Please design the seal under a pump drive's removable terminal cover. It lies on a flat plastic seat, 86.4 x 130.4 mm between its walls, with a 0.7 mm fillet at their foot, round an opening of 72 x 116 mm with 16 mm corners. The cover has four round stops, 6 mm across with a 0.7 mm fillet at the root, at x ±36, y ±58 from the centre. They hold cover and seat 2 mm apart. M3 screws run through the stops into blind holes. Between screws the cover is free to bend, over up to 116 mm, so the seal must stay tight if the gap opens to about 2.25 mm. Installers open the cover on site and must not lose the seal. IP54, air up to 40 °C; 20,000 a year.

The gap varies from 2 to 2.25 mm, so I want a soft, thick seal: closed-cell EPDM foam, 3 mm. It is squeezed by 33% at the stops and still by 25% where the cover bends most. Adhesive on one face keeps it on the seat when the cover comes off.

It is die-cut as one frame, 85 x 129 mm outside, which leaves 0.7 mm to the recess wall and keeps it off the fillet. The inside follows the opening, so the sides are 6.5 mm wide.

Holes of 6.7 mm clear the stops by 0.35 mm all round. The fillets reach 7.4 mm across, so their thin outer edge, under 0.1 mm high, presses into the foam, which is soft enough to take it. The opening's large corners leave over 3 mm of foam on each side of every hole, enough to cut cleanly and to seal inside the screw. At 35 kPa the 2,680 mm² of foam push back with about 94 N.

The model, in build123d:

```python
"""Cover gasket."""

from build123d import *

INNER_R = 0.7
COVER_W = 86
COVER_L = 130
COVER_R = 3.5
SEAT_W = 7
OPENING_R = 16
SEAL_T = 3
COVER_STOP_D = 6
COVER_SCREWS = [(i * (COVER_W / 2 - SEAT_W), j * (COVER_L / 2 - SEAT_W)) for i in (-1, 1) for j in (-1, 1)]

with BuildPart() as gasket:
    with BuildSketch():
        RectangleRounded(COVER_W - 1, COVER_L - 1, COVER_R)
        RectangleRounded(COVER_W - 2 * SEAT_W, COVER_L - 2 * SEAT_W, OPENING_R, mode=Mode.SUBTRACT)
        with Locations(*COVER_SCREWS):
            Circle(COVER_STOP_D / 2 + INNER_R / 2, mode=Mode.SUBTRACT)
    extrude(amount=SEAL_T)

result = gasket.part
```
